One shaft drives all six leg gears of a desk walker, and you have that shaft. Measure along it from the middle gears, rear positive.

Three gears stand on each side at 0 and ±42.5 mm, their axes 25.5 mm from the shaft's. They have 24 teeth of module 1.6, 2.35 mm thick at the pitch circle, with tips at radius 20.5 mm and a lean of 7.2°. They must turn at 15 rpm while the shaft makes 356, and must not drive it backwards. Thread and teeth run in PTFE grease. The gears always push the shaft rearward, with up to 7 N.

Ball bearings 8 x 14 x 4 mm sit at -62 to -58 and 52.6 to 56.6. A belt pulley with an 8.35 mm bore goes on the tail, with its belt at 60 and a 2 mm cross pin at 64.6. The torque is 0.012 N m. We need 20 a year and have no lathe.

The speeds ask for 24:1, which with 24 teeth means a single thread with a lead of 5.03 mm. At the pitch radius of 6.3 mm its lead angle is 7.2°. Alone, that locks only while the friction coefficient stays above 0.12, and grease can bring it down to 0.05. At 7 N the gears then turn the shaft back with about 3 N mm, which the gearmotor that drives the belt has to hold. That is still to be tried, with the walker loaded and switched off.

Without a lathe I print it in PLA, solid, standing on its rear journal. The gears always push rearward, so only the thread's front flank works. In this position that flank looks up and prints cleanly at 20°. The rear flank overhangs, so I slope it at 35° and set it back 0.4 mm, where rough beads can't touch the teeth.

The thread is 15 mm outside. Its 9.4 mm core bows about 0.03 mm a newton between the bearings. It covers ±48 mm and runs out into a neck at each end.

The journals are 8.03 mm, to be sanded until the bearings push on. The cross hole is 2.1 mm, so the pin slides through here and grips in the pulley.

The part in CadQuery (millimetres):

```python
"""Worm. Along z, one start, right hand. The thread runs out into a neck at each end, and drives with its front flank; the pulley is pinned on behind the rear bearing"""

import cadquery as cq
from math import pi, radians, tan

END_PLAY = 0.1
EDGE = 0.4
MODULE, TEETH, TOOTH_T, BACKLASH = 1.6, 24, 2.35, 0.25
PRESSURE, ADDENDUM, DEDENDUM, TIP_PLAY = 20, 1.3, 1.5, 0.3
IDLE_FLANK, IDLE_RELIEF = 35, 0.4  # the thread's rear flank, which overhangs in the printer by 55 degrees, and how far it stands back from the teeth
LEAD = pi * MODULE
WORM_R = 6.3
WORM_SPAN, THREAD_HALF, WORM_TURNS = (-72, 68.5), 48, 21
WORM_NECK_D, WORM_LEDGE = 9.2, 0.2
WORM_SEAM, WORM_SEAM_LEAN = 0.5, 10  # the slot across its front end: width and depth, and its lean from upright in degrees when the worm is fitted in time with the gears
BEARING_BORE = 8
BEARING_W = 4
BEARING_PRESS = 0.03
BEARING_Y = (-62, 52.6)
CRANK_LAG = 90 / TEETH  # degrees by which the crank pin on each leg gear stands behind the gear's nearest tooth
SPRING_PIN_D = 2
BELT_Y = 60
PULLEY_PIN_Z = 4.6
RIGHT_CRANK = 190
WORM_TURN = (TEETH * (RIGHT_CRANK + CRANK_LAG) + 180 * WORM_TURNS) % 360

journal, neck, tip, root = (BEARING_BORE + BEARING_PRESS) / 2, WORM_NECK_D / 2, WORM_R + DEDENDUM - TIP_PLAY, WORM_R - ADDENDUM - TIP_PLAY
(front, rear), shoulders = WORM_SPAN, (BEARING_Y[0] + BEARING_W, BEARING_Y[1])
run_out, ledge = THREAD_HALF + tip - neck, journal + WORM_LEDGE
outline = [(0, front), (journal - EDGE, front), (journal, front + EDGE), (journal, shoulders[0]), (neck, shoulders[0]), (neck, -run_out), (tip, -THREAD_HALF), (tip, THREAD_HALF), (neck, run_out),
           (neck, shoulders[1] - neck + ledge), (ledge, shoulders[1]), (journal, shoulders[1]), (journal, rear - EDGE), (journal - EDGE, rear), (0, rear)]
flanks = (-1, IDLE_FLANK, IDLE_RELIEF), (1, PRESSURE, 0)
idle, working = [[(r, way * ((TOOTH_T + BACKLASH) / 2 + relief + (r - WORM_R) * tan(radians(flank)))) for r in (root, tip + END_PLAY)] for way, flank, relief in flanks]

one_turn = (
    cq.Workplane("XZ")
    .polyline(idle + working[::-1])
    .close()
    .sweep(cq.Wire.makeHelix(LEAD, LEAD, WORM_R), isFrenet=True)
    .val()
)

pin_hole = (
    cq.Workplane("XZ", origin=(0, 0, BELT_Y + PULLEY_PIN_Z))
    .circle((SPRING_PIN_D + END_PLAY) / 2)
    .extrude(BEARING_BORE, both=True)
)
seam = (
    cq.Workplane("XY")
    .box(WORM_SEAM, 2 * BEARING_BORE, 2 * WORM_SEAM)
    .rotate((0, 0, 0), (0, 0, 1), WORM_SEAM_LEAN - WORM_TURN)
    .translate((0, 0, front))
)

worm = (
    cq.Workplane("XZ")
    .polyline(outline)
    .close()
    .revolve(360, (0, 0, 0), (0, 1, 0))
    .cut(pin_hole)
    .cut(seam)
)
for k in range(WORM_TURNS):
    worm = worm.cut(one_turn.moved(cq.Location((0, 0, (k - WORM_TURNS / 2) * LEAD))), clean=False)

result = worm
```
